Half a turn of the focus shaft should lift the camera by 4 mm. This part sits on the shaft and does the lifting.

The shaft is 12 mm in diameter and ends 18 mm behind the face of its rear bearing. The camera's sled rests on the part with a flat, level lug of hard-anodised aluminium, 6 mm thick, which lies 10 to 16 mm behind that face. At mid-focus the lug's underside is 12 mm above the shaft's axis. The deck is 17 mm below the axis.

Weight and a return spring press the lug down with 7.8 N at mid-focus and 8.3 N at the top. A brake on the shaft holds the setting, so the torque from this load should stay small. Motion must be smooth, without oil, and the fitter has to set the angle on the shaft and lock it there. We make 100 instruments a year, each with one.

A round disc on an off-centre bore is the simplest cam that lifts smoothly. With the bore 2 mm off centre, half a turn gives 4 mm. The load turns the shaft back with at most 7.8 x 2 = 16 N mm.

The lug's height at mid-focus fixes the disc at 24 mm diameter. Its lowest point is 14 mm below the axis, 3 mm clear of the deck. It is 8 mm thick, so it stands 1 mm out on each side of the 6 mm lug.

An M4 set screw locks it at any angle. I put its thread through the thick side, where there are 8 mm of metal against 4 mm opposite. A 6 mm screw then ends 2 mm below the rim, and the lug never touches it. At the top of the lift the lug bridges the hole and rests on 1 mm at each side of it, enough for 8.3 N.

The disc is turned from brass, which slides dry on the hard-anodised lug, then reamed off centre and tapped in a jig.

The model, in CadQuery:

```python
"""Eccentric."""

import cadquery as cq

SHAFT_D = 12
CAM_D, CAM_T, THROW = 24, 8, 2

cam = (
    cq.Workplane("XY")
    .circle(CAM_D / 2)
    .extrude(CAM_T)
    .faces(">Z")
    .workplane(origin=(0, -THROW, CAM_T))
    .hole(SHAFT_D)
    .copyWorkplane(cq.Workplane("XZ", origin=(0, CAM_D / 2, CAM_T / 2)))
    .circle(4 / 2)
    .cutBlind(CAM_D / 2)
)

result = cam
```
